Three joints of a robot arm each need a body that holds the drive and carries the next link square to it, under 157 N·m from the motor and up to 188 when its brake slips, in splash and dust; 1,500 a year. From where the axes cross, a Ø110 gear enters at −65.8 and seats at −27 (twelve M4 on Ø102), a Ø85 stator fills −20.5 to 1.5 with windings to 7.5, and level 17.2 takes M2.5 studs on Ø71 (42, 126, 234, 318° from the branch), M3 cap studs on Ø103 (42, 146, 214, 318°), a heat bridge's two M3 screws at (±23.5, −44.5) and, sunk 5.4, a Ø51.8 brake with 6 mm tabs at radius 27 (111°, 291°). The motor's leads rise through that level at radius 32.5 (90°) and need an 8 mm hole. The Ø122 edge under the cap's seal crosses the axis at 57, rising 25° toward the branch; the next link's ring sits 71 out, with Ø112 × 2.5 spigot, eight M5 on Ø89 and a 4 mm side dowel at radius 44.5, reached by cables from the boards.

Gear, motor, brake and boards share one axis, so one casting with all their seats bored in line keeps them true. I use A356, gravity die-cast; 1,500 a year justify a metal die, and a core forms the hollows.

The stator's seat is bored 0.09 mm under Ø85 for a shrink fit, in a cylinder with a 4.5 mm wall. Behind it an 8.2 mm deck carries brake and boards; under the brake's recess 2.8 mm remains.

Cables can't cross the motor, so a moat 10 mm wide runs round its cylinder and opens into the branch. Ribs stand in it under the cap studs and the two M3 screws, which would otherwise have no metal to thread into. The outer wall is 3 mm at its thinnest.

The branch ends in an 11 mm flange. Below the spigot's recess 8.5 mm of thread is left for the M5 screws.

CAD program (CadQuery, mm):

```python
"""Large housing."""

from math import atan2, cos, degrees, radians, sin
import cadquery as cq

PITCH = {2: 0.4, 2.5: 0.45, 3: 0.5, 4: 0.7, 5: 0.8, 6: 1}
LEAD_IN = 0.5
PRESS = 0.015
SHRINK = 0.045
RING_SCREWS, GEAR_SCREWS = 8, 12
RING_START = 180 / RING_SCREWS
DOWEL_D = 4
DOWEL_HOLE = DOWEL_D - 2 * PRESS
RIM_SLOPE = 0.47
PILLAR_R, PILLAR_ANGLES, PILLAR_SCREW, PILLAR_STUD = 35.5, (42, 126, 234, 318), 2.5, 6


class S:
    r, swell, wall, blend, branch, mount, lip, gap = 60, 1.5, 4, 65, 71, -78, 3, 9.2
    seat_r, room_r, rim_low, rim, top = 61, 57, 50, 57, 90
    cap_screw, cap_circle, cap_angles = 3, 51.5, (42, 146, 214, 318)
    pilot, pilot_r, ring_circle, ring_screw, ring_length, flange = 2.5, 56, 44.5, 5, 14, 11
    flange_bore, core_floor, spline_z = 39.5, -25, -65
    screw, gear_r, gear_length, race, gear_circle, gear_screw_length = 4, 55, 34, 24, 51, 35
    back_plate, stator_r, stack, end_turns, motor_wall, deck = 4, 42.5, 22, 6, 47, 17.2
    front = mount + lip + gap  # the housing's output end
    gear_seat = spline_z + gear_length + back_plate
    stack_z = gear_seat + 0.5 + end_turns
    motor_back = stack_z + stack + end_turns


BRAKE_TURN = 66
DECK_BORE = 22.5
DISC_R = 25.8
RECESS_DEPTH = 5.4
LINING = 0.5
DISC_RIM = 1
DISC_DEPTH = RECESS_DEPTH - LINING
DISC_TOP = DISC_RIM - DISC_DEPTH
TAB_WIDTH = 6
TAB_R = 27
TAB_ANGLES = (45, 225)
LUG_R = 3.8
LEAD_HOLE_R, LEAD_HOLE_D = 32.5, 8
BRIDGE_Y = -44.5
BRIDGE_SCREW_X = 23.5
BRIDGE_THREAD = 10.5


def polar(r, angle):
    return r * cos(radians(angle)), r * sin(radians(angle))


def round_piece(points):
    """A solid revolved about Z; points are (radius, z)."""
    return cq.Workplane("XZ").polyline(points).close().revolve(360, (0, 0, 0), (0, 1, 0))


def drill(places, d, depth):
    return places.circle(d / 2).extrude(-depth)


def tap(places, d, depth):
    return drill(places, d, depth).union(drill(places, d - PITCH[d], depth + 2 * PITCH[d]))


def below(z, slope):
    """Everything under a slanted plane"""
    plane = cq.Plane(origin=(0, 0, z), xDir=(1, 0, slope), normal=(-slope, 0, 1))
    return cq.Workplane(plane).rect(6 * S.r, 6 * S.r).extrude(-6 * S.r)


def deck_places(points):
    return cq.Workplane("XY", origin=(0, 0, S.deck)).pushPoints(points)


def tee_skin():
    """The T with its blends, swelling beyond a crease that sweeps from the back to the branch."""
    r, wide, a, ramp, low, high = S.r, S.r + S.swell, S.blend, 3 * S.swell, S.front, S.top
    last = 66
    line = cq.Edge.makeLine

    def back(radius, lift, end):
        crease = [(-radius * t, lift - 0.79 * r * t ** 1.5) for t in (0, 0.2, 0.4, 0.6, 0.8, 1, 1.1)]
        side = (
            cq.Workplane("XZ", origin=(0, -2 * r, 0))
            .spline(crease)
            .lineTo(-1.1 * radius, end)
            .lineTo(0, end)
            .close()
            .extrude(-4 * r)
        )
        return cq.Workplane("XY", origin=(0, 0, -3 * r)).circle(radius).extrude(6 * r).intersect(side)

    def crease_edges(barrel):
        return [
            e for f in barrel.faces("not %PLANE").vals() for e in f.Edges() if e.geomType() == "BSPLINE"]

    def arch(angle, half_width, way=1):
        x, z = a * (1 - cos(radians(angle))), way * a * (1 - sin(radians(angle)))
        inward = cq.Vector(a - x, 0, way * a - z)
        return cq.Edge.makeEllipse(
            half_width, r, pnt=cq.Vector(x, 0, z), dir=cq.Vector(0, 1, 0).cross(inward),
            angle1=0, angle2=180, xdir=cq.Vector(0, 1, 0))

    def half_disc(edge):
        return cq.Wire.assembleEdges([edge, line(edge.endPoint(), edge.startPoint())])

    def arched_face(solid):
        """The face that the arch of a half disc leaves; the flat side's face lies farther back."""
        return max((f for f in solid.Faces() if f.geomType() != "PLANE"), key=lambda f: f.Center().x)

    def straight(edge, x, z):
        return arched_face(cq.Solid.extrudeLinear(half_disc(edge), [], cq.Vector(x, 0, z)))

    def bend(edge, angle, z, way):
        return arched_face(
            cq.Solid.revolve(half_disc(edge), [], angle, cq.Vector(a, 0, z), cq.Vector(a, way, z)))

    def width(angle):
        return wide - S.swell * (1 - cos(radians(angle))) / (1 - cos(radians(last)))

    def flat(*edges):
        return cq.Face.makeFromWires(cq.Wire.assembleEdges(edges))

    lower_back, upper_back = back(r, 0, low), back(wide, ramp, high)
    crease_foot = crease_edges(lower_back)[0]
    # an edge runs opposite ways in its two faces; the untwisted strip is the smaller
    strip = min(
        (cq.Face.makeRuledSurface(crease_foot, crest) for crest in crease_edges(upper_back)),
        key=lambda f: f.Area())
    faces = [lower_back.faces("%CYLINDER").val(), upper_back.faces("%CYLINDER").val(), strip]

    fading = arched_face(
        cq.Solid.makeLoft([half_disc(arch(t, width(t))) for t in range(0, last + 1, 6)]))
    upper = bend(arch(last, r), 90 - last, a, -1)
    lower = bend(arch(0, r, -1), 90, -a, 1)
    faces += [fading, upper, lower]
    faces += [straight(arch(0, wide), 0, high - a), straight(arch(0, r, -1), 0, low + a)]
    faces += [straight(arch(90, r, way), S.branch - a, 0) for way in (1, -1)]
    for side in (1, -1):
        fade, top, bottom = (
            max(f.Edges(), key=lambda e: side * e.positionAt(0.5).y) for f in (fading, upper, lower))
        tip = arch(last, r).positionAt(0 if side > 0 else 1)
        foot, shoulder = cq.Vector(0, side * r, 0), cq.Vector(0, side * wide, ramp)
        faces += [
            flat(fade, line(tip, shoulder), line(shoulder, cq.Vector(0, side * wide, a))),
            flat(line(tip, foot), line(foot, shoulder), line(shoulder, tip)),
            flat(top, bottom, line(cq.Vector(0, side * r, -a), foot), line(foot, tip)),
        ]
    rims = cq.Shell.makeShell(faces).Edges()
    for axis, at in ((2, low), (2, high), (0, S.branch)):
        faces.append(flat(*[
            e for e in rims
            if all(abs(e.positionAt(t).toTuple()[axis] - at) < 0.001 for t in (0, 0.5, 1))]))
    return cq.Workplane(obj=cq.Solid.makeSolid(cq.Shell.makeShell(faces)).fix())


def housing_body():
    seat = (
        cq.Workplane("XY")
        .circle(S.seat_r)
        .extrude(2 * S.top)
        .intersect(below(S.rim, RIM_SLOPE))
        .cut(below(S.rim_low, RIM_SLOPE))
    )
    return tee_skin().intersect(below(S.rim_low, RIM_SLOPE)).union(seat)


def housing_room():
    """The cored hollow: the board room, and the cable way round the motor into the branch"""
    core = (
        cq.Sketch()
        .circle(S.r - S.wall)
        .push([(0, S.core_floor - S.r)])
        .rect(2 * S.r, 2 * S.r, mode="s")
        .reset()
    )
    room = (
        cq.Workplane("YZ", origin=(S.r * 0.4, 0, 0))
        .placeSketch(core)
        .extrude(S.branch - S.flange - S.r * 0.4)
    )
    room = room.union(cq.Workplane("YZ").circle(S.flange_bore).extrude(S.branch + 30))
    # a moat round the motor
    room = room.union(
        cq.Workplane("XY", origin=(0, 0, S.gear_seat)).circle(S.room_r).extrude(S.deck - S.gear_seat))
    room = room.cut(round_piece([
        (0, S.front), (S.r + 0.5, S.front), (S.r + 0.5, S.gear_seat + 13),
        (S.motor_wall, S.gear_seat + 16), (S.motor_wall, S.deck), (0, S.deck)]))
    # ribs under the cap's pillars
    ribs = [(S.cap_circle - 6 * (cos(radians(angle)) > 0), angle, 2 * LUG_R + 1) for angle in S.cap_angles]
    # and under the heat bridge
    ribs += [(S.cap_circle, degrees(atan2(BRIDGE_Y, side * BRIDGE_SCREW_X)), 2 * LUG_R) for side in (1, -1)]
    for r, angle, width in ribs:
        room = room.cut(
            deck_places([polar(r, angle)]).slot2D(12 + width, width, angle).extrude(S.gear_seat - S.deck))
    return room.union(
        cq.Workplane("XY", origin=(0, 0, S.deck)).circle(S.room_r).extrude(S.top + 15))


housing = housing_body().cut(housing_room())

# seats of gear, stator and brake disc
stack_end, seat, relief = S.stack_z + S.stack, S.stator_r - SHRINK, S.stator_r - 1
housing = housing.cut(round_piece([
    (0, S.front), (S.gear_r + LEAD_IN, S.front), (S.gear_r, S.front + LEAD_IN), (S.gear_r, S.gear_seat),
    (seat, S.gear_seat), (seat, stack_end), (relief, stack_end), (relief, S.motor_back + 1.5),
    (DECK_BORE, S.motor_back + 1.5), (DECK_BORE, S.deck - RECESS_DEPTH),
    (DISC_R + 0.2, S.deck - RECESS_DEPTH), (DISC_R + 0.2, S.deck), (0, S.deck)]))

gear_thread = S.gear_screw_length - S.race - S.back_plate + 1.5
gear_face = cq.Workplane(cq.Plane(origin=(0, 0, S.gear_seat), xDir=(1, 0, 0), normal=(0, 0, -1)))
housing = housing.cut(tap(gear_face.polarArray(S.gear_circle, 0, 360, GEAR_SCREWS), S.screw, gear_thread))

pillars = deck_places([polar(PILLAR_R, angle) for angle in PILLAR_ANGLES])
cap_pillars = deck_places([polar(S.cap_circle, angle) for angle in S.cap_angles])
bridge_screws = deck_places([(side * BRIDGE_SCREW_X, BRIDGE_Y) for side in (1, -1)])
tab_notches = deck_places([polar(TAB_R, BRAKE_TURN + angle) for angle in TAB_ANGLES])
housing = (
    housing.cut(tap(pillars, PILLAR_SCREW, PILLAR_STUD))
    .cut(tap(cap_pillars, S.cap_screw, PILLAR_STUD + 1))
    .cut(tap(bridge_screws, 3, BRIDGE_THREAD))
    .cut(drill(tab_notches, TAB_WIDTH + 0.3, -DISC_TOP))
    .cut(drill(deck_places([polar(LEAD_HOLE_R, 90)]), LEAD_HOLE_D, S.deck - S.motor_back))
)

# Pilot recess, screw circle and dowel hole that take the next link's ring
ring_thread = S.ring_length - S.lip - S.pilot + 2
branch_face = cq.Workplane("YZ", origin=(S.branch, 0, 0))
pilot_face = cq.Workplane("YZ", origin=(S.branch - S.pilot, 0, 0))
housing = (
    housing.cut(drill(branch_face, 2 * S.pilot_r, S.pilot))
    .cut(tap(pilot_face.polarArray(S.ring_circle, RING_START, 360, RING_SCREWS), S.ring_screw, ring_thread))
    .cut(drill(pilot_face.pushPoints([(S.ring_circle, 0)]), DOWEL_HOLE, ring_thread))
)

result = housing
```
